Two upright 6 mm steel plates hold the tractor's top link between them on a rotary tiller. I need the piece that keeps them 52 mm apart when they are pulled together. An M16 class 8.8 bolt runs through 17.5 mm holes in both plates and through your piece, and may be tightened to 80 kN. The bolt's axis is 95 mm from the nearest link pin; leave 60 mm round that pin free for the link's end. The pin can pull with 7 kN, which the plates carry. It lives outdoors in mud. One per machine, 400 a year.

The piece is a spacer in pure compression, so a plain round bush does it: 52 mm long, to set the gap, with a 17 mm bore that slides over the M16 bolt.

The outside diameter follows from the clamp load. At 32 mm, less a 1 mm chamfer at each end, the end faces are 30 mm across and bear on 466 mm² round the plates' holes. 80 kN then presses with 172 MPa, which S235 mild steel stands. The bush reaches 16 mm from the bolt's axis, so it stays 79 mm from the link pin.

I turn it from bar, because both ends must be square for the plates to sit flat. The chamfers take off the burr. Paint is enough against the weather.

The part in CadQuery (millimetres):

```python
"""Top bush."""

import cadquery as cq

MAST_GAP = 52

result = (
    cq.Workplane("XY")
    .circle(32 / 2)
    .extrude(MAST_GAP)
    .faces("<Z or >Z")
    .edges()
    .chamfer(1)
    .faces(">Z")
    .workplane()
    .hole(17)
)
```
